The right hand of a small toy robot is turned by the child and doesn't grip anything. It should read as a half-open hand with four fingers and a thumb. Measure from the outer face of the forearm's end wall, along the wrist's axis, positive into the forearm.

- The forearm is two halves that close round the wrist. Its end wall is 2.45 mm thick with a 4.2 mm bore.
- From 1.35 mm inward the bore widens to 5.74 mm, for an O-ring of 4 by 1 mm that gives the joint its friction.
- Inside the forearm there is free room up to 4.5 mm.
- The hand turns without end.
- It must stay on under a 90 N pull along the wrist, and survive falls onto a hard floor.
- No sharp edges, and no loose pieces.
- 100,000 a year.

One solid piece has nothing to lose, so palm, fingers, thumb and wrist are moulded together. Acetal is tough enough for thin fingers and turns freely in the forearm.

The wrist is a 4 mm peg with a 7 mm head, which starts at 2.6 mm, just behind the wall. The head covers the 5.74 mm recess and so closes the O-ring's groove. At 90 N the peg carries 90/12.6 = 7 MPa. The O-ring is stretched over the head before the forearm closes.

The palm is a plate of 10 by 12.6 mm and 2.4 mm thick. The fingers are 2.3 mm thick at a pitch of 2.9 mm, bent once, and the outer two are shorter. They are joined side by side, which makes them far stiffer than four single ones.

The mould opens along the row of knuckles, so bends and thumb need no slides. The grooves between the fingers lie across that draw; at 0.1 mm they are shallow enough to strip.

CAD program (CadQuery, mm):

```python
"""Right hand."""

import math
import cadquery as cq

RIB_DRAFT = 1.0
PLAY = 0.1
WRIST_D, WRIST_L, WRIST_HEAD = 4, 2.6, 7
PALM_T, PALM_W, PALM_L = 10, 12.6, 2.4
FINGER = [(3.9, -3.3), (3.4, -10.2), (-.1, -13.2)]  # knuckle, middle joint, tip
FINGER_W, FINGER_T, FINGER_SHORT = 2.9, 2.3, (1.4, 0, 0, 0.6)  # the tips, from the little finger to the index
FINGER_GROOVE = 0.1  # shallow enough to strip from the mould
THUMB, THUMB_T = [(-3.9, -3), (-5.5, -6.6), (-4.5, -9.6)], 2.9


def tan(degrees):
    return math.tan(math.radians(degrees))


def post(d, z0, z1):
    """A drafted round: d across at z0, narrower toward z1."""
    plane = cq.Plane(origin=(0, 0, z0), xDir=(0.6, 0.8, 0), normal=(0, 0, math.copysign(1, z1 - z0)))
    length = abs(z1 - z0)
    cone = cq.Solid.makeCone(d / 2, d / 2 - length * tan(RIB_DRAFT), length)
    return cq.Workplane(obj=cone.moved(plane.location))


def block(x0, y0, x1, y1, z0, z1):
    """A drafted rib or pad: its given size at z0, narrower toward z1."""
    ends = [
        cq.Wire.makePolygon(
            [cq.Vector(x0 + g, y0 + g, z), cq.Vector(x1 - g, y0 + g, z),
             cq.Vector(x1 - g, y1 - g, z), cq.Vector(x0 + g, y1 - g, z)],
            close=True,
        )
        for z, g in ((z0, 0), (z1, abs(z1 - z0) * tan(RIB_DRAFT)))
    ]
    return cq.Workplane(obj=cq.Solid.makeLoft(ends, True))


def finger(joints, thick, middle, width, short=0.0, edge=0.5):
    """Two straight bones and two round knuckles, drafted away from the parting."""
    first, second, tip = (cq.Vector(*p) for p in joints)
    tip = tip - (tip - second).normalized() * short
    near, far = sorted((middle - width / 2, middle + width / 2), key=abs)
    bones = cq.Workplane("XY")
    for a, b in ((first, second), (second, tip)):
        length = (b - a).Length + 0.5 + (thick - FINGER_T) / 2
        angle = math.degrees(math.atan2((b - a).y, (b - a).x))
        bone = block(0, -thick / 2, length, thick / 2, near, far).edges().fillet(edge)
        knuckle = post(thick + 0.7, near, far).edges("%CIRCLE").fillet(0.3)
        bones = bones.union(bone.add(knuckle).rotate((0, 0, 0), (0, 0, 1), angle).translate(a))
    return bones


def make_left_hand():
    """Its origin is on the wrist; x is outward, y up the arm and z forward."""
    r = WRIST_D / 2
    hand = cq.Workplane("XY")
    for s in (-1, 1):
        hand = hand.union(block(-PALM_T / 2, -PALM_L - PLAY, PALM_T / 2, -PLAY, 0, s * PALM_W / 2))
    hand = hand.edges("<Z or >Z").chamfer(0.5)
    for k, short in enumerate(FINGER_SHORT):
        hand = hand.union(finger(FINGER, FINGER_T, (k - 1.5) * FINGER_W, FINGER_W - 0.04, short))
    for k in range(3):  # the fingers are joined, with a shallow groove between them
        hand = hand.union(
            finger(FINGER, FINGER_T - 2 * FINGER_GROOVE, (k - 1) * FINGER_W, FINGER_W - 0.6, max(FINGER_SHORT[k:k + 2]), 0.4)
        )
    hand = hand.union(finger(THUMB, THUMB_T, 1.5 * FINGER_W, FINGER_W, edge=0.8))
    hand = hand.union(
        block(-PALM_T / 2 - 0.2, -PALM_L - 0.5, -1.4, -0.8, 1.5 * FINGER_W, -PALM_W / 2 + 1)
    )  # ball of the thumb
    peg = (  # headed peg
        cq.Workplane("XY")
        .polyline([(0, -1), (r, -1), (r, WRIST_L), (WRIST_HEAD / 2, WRIST_L + 0.05), (WRIST_HEAD / 2, WRIST_L + 1.1), (0, WRIST_L + 1.2)])
        .close()
        .revolve(360, (0, 0, 0), (0, 1, 0))
    )
    return hand.union(peg)


result = make_left_hand().mirror("YZ")
```
